- Closes the open hole in the foot of a valve body, so that dirt and splashes don't reach the retaining ring inside. It holds no pressure.
- The hole is 16 mm across and plain, in painted iron. Measured from the foot's face, the 16 mm bore begins 1.8 mm in, behind a chamfer and a shallow 20 mm recess.
- The ring's lower face lies 9.5 mm in. Behind the ring, 10.5 mm in, the end of the valve's lower stem closes the bore, with an O-ring round it.
- Nothing may stand out of the foot.
- It must go in by thumb, stay in when the hole faces down and the pipe shakes, and come out again for service.
- Outdoors and in damp pits; 3000 a year.

The plug has to grip a plain hole without a thread or a groove, so it needs a soft wall that is larger than the bore. TPE gives that, and injection moulding forms the cup in one shot.

It is 7 mm long and fits in the 7.7 mm between the bore's mouth and the ring. The first 2.4 mm are 16.08 mm across and close the mouth. Above them a barb steps out to 16.6 mm, then tapers to 15.5 mm at the tip. The taper leads in under a thumb. The square step has no edge to catch behind in a plain bore, so the plug, which weighs under 1 g, is held by the friction of the squeezed barb alone.

The inside is hollow down to a 1.5 mm floor. Without that hollow the barb would have to compress solid rubber; with it, a wall of about 2 mm bends inward. The mould parts at the barb, the widest place.

A 1 mm hole goes through the middle of the floor, formed by a pin in the mould. Without it the plug shuts air in. Its taper fills the bore with 4.9 mm still to go, and this travel presses 990 mm³ of air into the 1100 mm³ or so that are left before the stem: up to 0.9 bar, or 18 N on the plug, which can push it out again. The hole lets that air out; if the thumb covers it on the way in, the air leaves as the thumb eases off, while it still holds the plug. The flat face gives nothing else to pull the plug by, so the hole also takes a hooked pick for service, and the soft floor stretches round its tip. Splashes from below don't rise through so small a hole into a space that is closed behind it.

The part in FreeCAD (millimetres):

```python
"""Bottom plug. Height 0 is its outer face, at the bore's mouth, 1.8 mm inside the foot's face; z points into the bore."""

import FreeCAD as App
import Part
from FreeCAD import Vector

FOOT_BORE = 16
UP = Vector(0, 0, 1)


def turned(profile):
    """A solid of revolution through (diameter, height)."""
    points = [Vector(diameter / 2, 0, height) for diameter, height in profile]
    face = Part.Face(Part.makePolygon(points + points[:1]))
    return face.revolve(Vector(0, 0, 0), UP, 360)


PLUG_BARB = 2.4
PLUG_VENT = 1  # the hole through the floor lets the air out, and takes a hooked pick

part = turned([
    (PLUG_VENT, 0),
    (FOOT_BORE + 0.08, 0),
    (FOOT_BORE + 0.08, PLUG_BARB),
    (FOOT_BORE + 0.6, PLUG_BARB),
    (FOOT_BORE - 0.5, 7),
    (FOOT_BORE - 3.2, 7),
    (FOOT_BORE - 3.5, 1.5),
    (PLUG_VENT, 1.5),
])

# the inside corner between floor and wall
corner = [
    e for e in part.Edges
    if isinstance(e.Curve, Part.Circle) and abs(e.Curve.Radius - (FOOT_BORE - 3.5) / 2) < 1e-4
]
result = part.makeFillet(0.7, corner)
Part.show(result)
```
